Inside a gripper's dry housing a screw moves a nut and rod to and fro. One part must keep the nut from turning and tie the thrust bearing to the front plug. Datum: the plug's shoulder, aft positive.

- Plug: 19.94 mm spigot, 8 mm long, with an M3 thread on each side at 4.5.
- Nut: 14.8 mm diameter, with a 3 mm cross pin, 20 mm long, standing vertical. The pin travels from 13 to 32 and must be stopped at both ends.
- Bearing: 22 x 7 mm, front face at 71.
- Motor mount: its nose, with an M24 x 1 thread, clamps the bearing from behind and shoulders at 86.5.
- Housing bore: 28 mm.
- Loads: 400 N along the axis either way; 0.6 N m on the pin.
- Dry and greased. 100 a year.

Nut, bearing and plug must share one axis, so I turn this as a single sleeve from 6061-T6, 86 mm long. The closing force then runs from bearing to plug inside it and leaves the outer housing out of the path.

The nut slides in a 15 mm bore. Outside, the middle is 20 mm, which leaves a 2.5 mm wall. Two opposite slots, 3.4 mm wide and 22 mm long, guide the pin, and their ends stop it after 19 mm. At 0.6 N m each slot takes about 34 N. The slotted section has 120 mm² left, so 400 N gives 3.3 MPa.

At the front a 20 mm socket fits over the plug's spigot, and two screw holes are drilled square to the slots, so the pin stands upright relative to the plug. In the opening direction these M3 screws carry the pull, 200 N each. At the rear the sleeve widens to 27.8 mm, a close fit in the housing, round the 22 mm bearing seat and the M24 x 1 thread.

The model, in build123d:

```python
"""Cage. Guides the nut and seats the thrust bearing. z runs aft and y up; the plug's shoulder is at z = 16."""

from math import cos, radians, sin
from build123d import *

GRIP_D = 32
GRIP_BORE = 28
STROKE = (-3.5, 15.5)  # 35 degrees of each jaw
GUIDE_PIN_Y = 44.5
BEARING_Y = 87
COUPLING_Y = BEARING_Y + 7
CAGE_Y, CAGE_END, CAGE_D, SLOT_W = 16, 102, 20, 3.4
CAGE_MOUTH, CAGE_SPIGOT, CAGE_SCREW_Y, CAGE_SCREW_HOLE = 24, (20, 8), 20.5, 3.1
HIGH = (Align.CENTER, Align.CENTER, Align.MAX)


def polar(r, angle):
    return r * cos(radians(angle)), r * sin(radians(angle))


def half_section(*corners):
    """The half section of a turned piece about Z, from corners (diameter, z) or (diameter, z, chamfer)."""
    plain, points = [Vector(c[0] / 2, 0, c[1]) for c in corners], []
    for k, (corner, here) in enumerate(zip(corners, plain)):
        beside = (plain[k - 1], plain[(k + 1) % len(plain)])
        points += [here + (p - here).normalized() * corner[2] for p in beside] if len(corner) == 3 else [here]
    return Face(Wire.make_polygon(points))


def bore(d, depth):
    """A hole down from each of the current locations."""
    Cylinder(d / 2, depth, align=HIGH, mode=Mode.SUBTRACT)


def facing(at, way):
    """A place whose z points that way."""
    return Location(Plane(origin=at, z_dir=way))


def radial(angle, r, z):
    """A place on a piece turned about Z, facing outward."""
    return facing((*polar(r, angle), z), (*polar(1, angle), 0))


SLOT_Y = (GUIDE_PIN_Y - STROKE[1], GUIDE_PIN_Y - STROKE[0])

socket, floor = CAGE_SPIGOT[0], CAGE_Y + CAGE_SPIGOT[1] + 0.5
with BuildPart() as cage:
    revolve(half_section(
        (socket, CAGE_Y, 0.3), (CAGE_MOUTH, CAGE_Y, 0.5), (CAGE_MOUTH, floor + 2), (CAGE_D, floor + 2),
        (CAGE_D, BEARING_Y - 4), (CAGE_MOUTH, BEARING_Y - 4), (GRIP_BORE - 0.2, BEARING_Y - 2), (GRIP_BORE - 0.2, CAGE_END, 0.5),
        (24, CAGE_END), (24, COUPLING_Y + 1.5), (24.4, COUPLING_Y + 1.5), (24.4, COUPLING_Y - 0.5), (22, COUPLING_Y - 0.5), (22, BEARING_Y),
        (15, BEARING_Y), (15, floor), (socket, floor)), Axis.Z)
    with Locations(*[radial(a, CAGE_MOUTH / 2, CAGE_SCREW_Y) for a in (0, 180)]):
        bore(CAGE_SCREW_HOLE, 3)
    with BuildSketch(Plane((0, 0, sum(SLOT_Y) / 2), x_dir=(0, 0, 1), z_dir=(0, 1, 0))):
        SlotOverall(SLOT_Y[1] - SLOT_Y[0] + 3, SLOT_W)
    extrude(amount=GRIP_D, both=True, mode=Mode.SUBTRACT)

result = cage.part
```
